Please design the retainer for a pair of 608 bearings at the top of a vertical lead screw. It bears on the upper bearing's outer ring, 22 mm across, which stands 0.3 mm above its housing. The housing's top is 44 mm wide and reaches 18 mm from the axis at the rear. It has two M3 threads, 16.5 mm to each side of the axis.

A lock nut 14 mm across turns with the screw in the middle and must stay free. A belt pulley starts 5.7 mm above the bearing's face and covers the screw heads too. Each dose pushes the bearing up with 192 N; if the drive hits its lower stop, that can reach 900 N. We need 400 a year, for a dry indoor machine.

A flat plate is enough, so this is laser-cut 304 sheet, 43 x 30 x 4 mm, tumbled and left uncoated. The 18.5 mm hole leaves a 1.75 mm land on the outer ring and 2.25 mm of air round the lock nut. Low button heads of 1.65 mm would come within 0.05 mm of the pulley, so the two screw holes are countersunk to 6.7 mm for flush M3 x 10 screws, and 1.7 mm stays free. Only 1 mm of the lock nut's height stands out of the hole, so the nut is tightened first and the cap goes on over it.

The weakest section is across the hole, where 11.5 mm of width is left. At 192 N each screw holds 96 N, 16.5 mm out, against ring pressure centred about 6.4 mm out: 96 × 10.1 / 30.7 mm³ = 32 MPa.

At 900 N the same sum gives 450 × 10.1 / 30.7 mm³ = 148 MPa. 304 yields at about 210 MPa, so the crash load is met. A 2 mm sheet has only 7.7 mm³ there: it would yield at some 320 N, and 900 N would give nearly 600 MPa.

The screws go in with thread locker, at 0.2 N·m: that is about 330 N each. The 0.3 mm gap under the plate lets them bend it too, but only to 109 MPa.

The model, in build123d:

```python
"""Bearing cap."""

from build123d import *

UP = (0, 0, 1)
DOWN = (0, 0, -1)
REAR = (0, 1, 0)
RIGHT = (1, 0, 0)
CUT = Mode.SUBTRACT


def grid(us, vs):
    return [(u, v) for u in us for v in vs]


def at_z(z, points):
    return [(u, v, z) for u, v in points]


CLEAR = {2.5: 2.9, 3: 3.4, 4: 4.5, 5: 5.5, 6: 6.6}
HOUSING_HALF = 22
BEARING_CAP_T = 4  # 2 would yield at 320 N, and a run onto the lower stop brings 900
BEARING_CAP_SCREWS = grid((-16.5, 16.5), (0,))
BEARING_LIP = 18.5


def facing(points, out):
    """Places whose z axis points along out."""
    return [Plane(origin=p, x_dir=REAR if out[0] else RIGHT, z_dir=out).location for p in points]


def outline(points, radius=0):
    """A polygon with its corners rounded."""
    with BuildSketch() as sketch:
        Polygon(*points, align=None)
        if radius:
            fillet(sketch.vertices(), radius)
    return sketch.sketch


def pad(us, vs, radius=0):
    """A rectangle between two pairs of limits."""
    return outline([(min(us), min(vs)), (max(us), min(vs)), (max(us), max(vs)), (min(us), max(vs))], radius)


def centred(width, height, radius=0, at=(0, 0)):
    return pad((at[0] - width / 2, at[0] + width / 2), (at[1] - height / 2, at[1] + height / 2), radius)


def along_z(sketch, z0, z1, mode=Mode.ADD):
    extrude(Plane.XY.offset(z0) * sketch, amount=z1 - z0, dir=UP, mode=mode)


def holes(points, out, d, depth):
    """Plain holes into the face that looks along out."""
    with Locations(*facing(points, out)):
        Cylinder(d / 2, depth, align=(Align.CENTER, Align.CENTER, Align.MAX), mode=CUT)


def cones(points, out, mouth, d):
    with Locations(*facing(points, out)):
        Cone(d / 2, mouth / 2, (mouth - d) / 2, align=(Align.CENTER, Align.CENTER, Align.MAX), mode=CUT)


def countersunk(points, out, m, depth):
    holes(points, out, CLEAR[m], depth)
    cones(points, out, 2.24 * m, CLEAR[m])


with BuildPart() as cap:
    along_z(centred(2 * HOUSING_HALF - 1, 30, 3), 0, BEARING_CAP_T)
    holes([(0, 0, 0)], DOWN, BEARING_LIP, BEARING_CAP_T)
    countersunk(at_z(BEARING_CAP_T, BEARING_CAP_SCREWS), UP, 3, BEARING_CAP_T)  # flush heads clear the pulley

result = cap.part
```
